- Right side of a toy puppy's helmet, light blue; it also houses the loudspeaker. 100,000 a year.
- Datum: helmet's centre; x forward, y up, z right; mm.
- Middle band: a flattened ball, radius 44 and 38.8 to each side. It ends at about z = 17, where this part begins.
- Rolled brim, radius 2.2, under this part: its line runs through (37, 11.8), (18.4, -4), (-1, -22.2) and (-30.5, -12.2).
- Headphone: Ø45.4, its back at z = 26, centred on (-7.6, 5.2). It is fixed at (-11.2, 23.6) and (-4, -13.2), at z = 34.8, and hides what is behind it.
- An ear's foot, from z = 30.8 outward, is held at the upper of those points.
- Loudspeaker: Ø29, 5 deep, facing outward, centred on (-2, 6). Its sound leaves through the headphone.
- The left side of the helmet can be tied to this one.
- It gets dropped and grabbed by the headphone.

The headphone hides a disc 45 mm wide, so everything technical goes there. A pocket of 45.7 mm seats the headphone at z = 26. Behind its 2 mm floor a ring of 29.3 mm locates the loudspeaker, and six 3 mm holes let the sound through.

Two long wells in the same floor take screws that pull this side against the left one, with the band between them. Their heads vanish under the headphone. Two bosses rise to z = 34.8 for the headphone's own screws. The upper one has a thicker foot, which supports the ear.

The shell is moulded in ABS, 2 mm thick, and drawn sideways. It lies 0.4 mm below the band's surface, so a small mismatch looks like a step that was meant. A thin lip reaches under the band and lines the two up. The lower edge follows the brim's line, 2.4 mm above it at the band and 2.2 mm where the shell stands out farthest, so there it all but touches the roll. That is too close for two mouldings: SIDE_OVER_BRIM must grow from 2.6 to 2.8, which leaves 0.2 mm at the tightest place. A recessed slot to the rear of the headphone breaks up the blue surface.

CAD program (build123d, mm):

```python
"""Helmet side right."""

import math
from functools import cache
from build123d import *

WALL, DRAFT, RIB_DRAFT, PLAY = 2, 1.5, 0.6, 0.15
BOSS_D, PILOT_D, CLEAR_D, WELL_D, WELL_WALL, WELL_FLOOR = 4.8, 1.8, 2.5, 5, 1.2, 1.6  # for 2.3 mm thread-forming screws
HELMET_R, HELMET_HALF, BAND_HALF, BAND_STEP, SIDE_RIM_D = 44, 38.8, 17, 0.4, 77.5
BRIM = [(43.8, 9), (37, 11.8), (30, 11), (24.5, 6.5), (18.4, -4), (10.4, -15.6), (-1, -22.2), (-15.5, -21.4), (-30.5, -12.2), (-39.5, -4.8), (-44.6, -2.4)]
SIDE_OVER_BRIM = 2.6
SIDE_SLOT = [(-34, 8.5, 2.1), (-26.8, 22.5, 2.1)]
SIDE_SCREWS = [(-25, 2), (-19, 18)]
PHONE = (-7.6, 5.2)
PHONE_R = 22.7
PHONE_FLOOR = 26
PHONE_SCREW = 18.7
EAR_LEAN = 11
EAR_Y = 35.3
EAR_HALF = 4.5
SPEAKER_AT, SPEAKER_D = (-2, 6), 29


def polar(r, angle, about=(0, 0)):
    return (about[0] + r * math.cos(math.radians(angle)), about[1] + r * math.sin(math.radians(angle)))


def heading(a, b):
    return math.degrees(math.atan2(b[1] - a[1], b[0] - a[0]))


def slope(angle):
    return math.tan(math.radians(angle))


def outline(circles, inset=0):
    """The face within a band that is laid anticlockwise round the circles."""
    if len(circles) == 1:
        return Face(Wire.make_circle(circles[0][2] - inset, Plane(origin=(*circles[0][:2], 0))))
    pairs = list(zip(circles, [*circles[1:], circles[0]]))
    normals = [heading(a, b) - math.degrees(math.acos((a[2] - b[2]) / math.dist(a[:2], b[:2]))) for a, b in pairs]
    edges = []
    for (a, b), before, after in zip(pairs, [normals[-1], *normals], normals):
        sweep = (after - before) % 360 - 360 * (a[2] < 0)
        edges.append(Edge.make_three_point_arc(*(polar(a[2] - inset, before + sweep * k, a) for k in (0, 0.5, 1))))
        edges.append(Edge.make_line(polar(a[2] - inset, after, a), polar(b[2] - inset, after, b)))
    return Face(Wire(edges))


def slab(circles, top, edge=0, inset=0, bottom=0, draft=DRAFT):
    """A drafted body on an outline, its top edge rounded; with inset, the same body so far under its skin."""
    with BuildPart() as body:
        extrude(Pos(0, 0, bottom) * outline(circles, inset), top - inset - bottom, dir=(0, 0, 1), taper=draft)
        if edge - inset > 0.2:
            fillet(body.faces().sort_by(Axis.Z)[-1].edges(), edge - inset)
    return body.part


def turned(points, arc=360):
    """A body of revolution about z from its half section (r, z); a third number rounds that corner."""
    with BuildPart() as body:
        with BuildSketch(Plane.XZ) as section:
            with BuildLine():
                Polyline(*(p[:2] for p in points), close=True)
            make_face()
            for p in points:
                if len(p) > 2 and p[2] > 0.2:
                    fillet(section.vertices().sort_by_distance((p[0], p[1], 0))[0], p[2])
        revolve(axis=Axis.Z, revolution_arc=arc)
    return body.part


def rod(at, d, z0, z1, draft=0):
    """Round, of diameter d at z0; draft widens it toward z1."""
    plane, length = Plane(origin=(*at[:2], z0), x_dir=(1, 0, 0), z_dir=(0, 0, z1 - z0)), abs(z1 - z0)
    return Solid.make_cone(d / 2, d / 2 + length * slope(draft), length, plane) if draft else Solid.make_cylinder(d / 2, length, plane)


def prism(points, z0, z1, draft=0):
    """On an anticlockwise polygon at z0; draft widens it toward z1."""
    grow, far = abs(z1 - z0) * slope(draft), []
    for a, b, c in zip([points[-1], *points], points, [*points[1:], points[0]]):
        turn = (heading(b, c) - heading(a, b) + 180) % 360 - 180
        far.append(polar(grow / math.cos(math.radians(turn / 2)), heading(a, b) - 90 + turn / 2, b))
    near, far = [(*p, z0) for p in points], [(*p, z1) for p in far]
    sides = [(near[k - 1], near[k], far[k], far[k - 1]) for k in range(len(near))]
    return Solid(Shell([Face(Wire.make_polygon(corners)) for corners in (near, far, *sides)])).fix()


def boss(at, tip, root):
    return rod(at, BOSS_D, tip, root, RIB_DRAFT)


def pilot(at, mouth, floor):
    return rod(at, PILOT_D + 0.04, mouth, floor, -0.52)


def well_wall(at, tip, root):
    return rod(at, WELL_D + 2 * WELL_WALL, tip, root, RIB_DRAFT)


def well(at, tip, root):
    """The counterbore and the hole that a screw goes in by."""
    way = math.copysign(1, root - tip)
    return rod(at, WELL_D, tip + way * WELL_FLOOR, root, RIB_DRAFT) + rod(at, CLEAR_D, tip - way * 0.01, tip + way * (WELL_FLOOR + 0.1))


@cache
def helmet_skin(inset=0):
    """A ball that is flattened at the ears, drawn from the side."""
    with BuildPart() as skin:
        with BuildSketch(Plane.XZ):
            Ellipse(HELMET_R - inset, HELMET_HALF - inset)
            split(bisect_by=Plane.YZ)
        revolve(axis=Axis.Z)
    return Rot(0, 0, -75) * skin.part


def band(grow=0):
    """The room of the black band between the blue sides; it narrows toward the top."""
    low, high = (BAND_HALF + grow + rise * slope(RIB_DRAFT) for rise in (80, -40))
    return Rot(0, 90, 0) * prism([(-low, -60), (low, -60), (high, 60), (-high, 60)], -70, 70)


def brim_line():
    return Edge.make_spline([(BRIM[0][0] + 25, BRIM[0][1] - 11), *BRIM, (BRIM[-1][0] - 25, BRIM[-1][1] + 10)])


@cache
def under_brim(lift=0, lean=0):
    """All that lies under the brim's line, drawn from the side; lean lets its roof sink toward positive z."""
    line, ends = brim_line(), []
    for z in (-70, 70):
        points = [line @ (k / 40) + (line % (k / 40)).rotate(Axis.Z, -90) * (lift - z * slope(lean)) + Vector(0, 0, z) for k in range(41)]
        skirt = Wire.make_polygon([points[-1], (points[-1].X, -80, z), (points[0].X, -80, z), points[0]], close=False)
        ends.append(Wire([Edge.make_spline(points, parameters=list(range(41))), *skirt.edges()]))
    return Solid.make_loft(ends, ruled=True) if lean else Solid.extrude(Face(ends[0]), (0, 0, 140))


PHONE_SCREWS = [polar(PHONE_SCREW, EAR_LEAN + side * 90, PHONE) for side in (1, -1)]
PHONE_JOINT = EAR_Y - 0.5


def phone_pocket(grow=0):
    return rod(PHONE, 2 * (PHONE_R + PLAY + grow), PHONE_FLOOR - grow, 45, 1)


def side_slot(grow=0):
    return slab([(x, y, r + grow) for x, y, r in SIDE_SLOT], 36, bottom=BAND_HALF + 2.2 - 2 * grow, draft=-1)


@cache
def helmet_side(cover):
    """Behind the headphone's seat lie the speaker's ring and the posts that tie the two sides."""
    ring = rod(SPEAKER_AT, SPEAKER_D + 2.6, PHONE_FLOOR - WALL - 2.5, PHONE_FLOOR - 1) - rod(SPEAKER_AT, SPEAKER_D + 0.3, 10, PHONE_FLOOR - WALL)
    lip_ring = turned([(35.8, BAND_HALF - 1.6), (36.85, BAND_HALF - 1.6), (36.9, BAND_HALF + 2.3), (35.7, BAND_HALF + 2.3)])
    with BuildPart() as side:
        add(helmet_skin(BAND_STEP) & Rot(0, 0, -75) * rod((0, 0), SIDE_RIM_D, 10, 60))
        add(phone_pocket(), mode=Mode.SUBTRACT)
        add(helmet_skin(BAND_STEP + WALL).cut(phone_pocket(WALL), side_slot(1.3)), mode=Mode.SUBTRACT)
        add(band(0.1), mode=Mode.SUBTRACT)
        add(Rot(0, 0, -75) * lip_ring - under_brim(5, 1))
        add(under_brim(SIDE_OVER_BRIM, RIB_DRAFT), mode=Mode.SUBTRACT)
        add(side_slot(), mode=Mode.SUBTRACT)
        add(ring)
        add([rod(polar(7, 60 * k, SPEAKER_AT), 3, 20, 30) for k in range(6)], mode=Mode.SUBTRACT)
        add([boss(at, PHONE_JOINT, PHONE_FLOOR - 1) for at in PHONE_SCREWS])
        add(rod(PHONE_SCREWS[0], 7, EAR_Y - EAR_HALF - 0.1, PHONE_FLOOR - 1, RIB_DRAFT))
        add([pilot(at, PHONE_JOINT, PHONE_FLOOR - 0.8) for at in PHONE_SCREWS], mode=Mode.SUBTRACT)
        if cover:
            add([well_wall(at, -5, PHONE_FLOOR - 1) for at in SIDE_SCREWS])
            add([well(at, -5, 30) for at in SIDE_SCREWS], mode=Mode.SUBTRACT)
        else:
            add([boss(at, 5, PHONE_FLOOR - 1) for at in SIDE_SCREWS])
            add([pilot(at, 5, 23) for at in SIDE_SCREWS], mode=Mode.SUBTRACT)
    return side.part


result = helmet_side(cover=True)
```
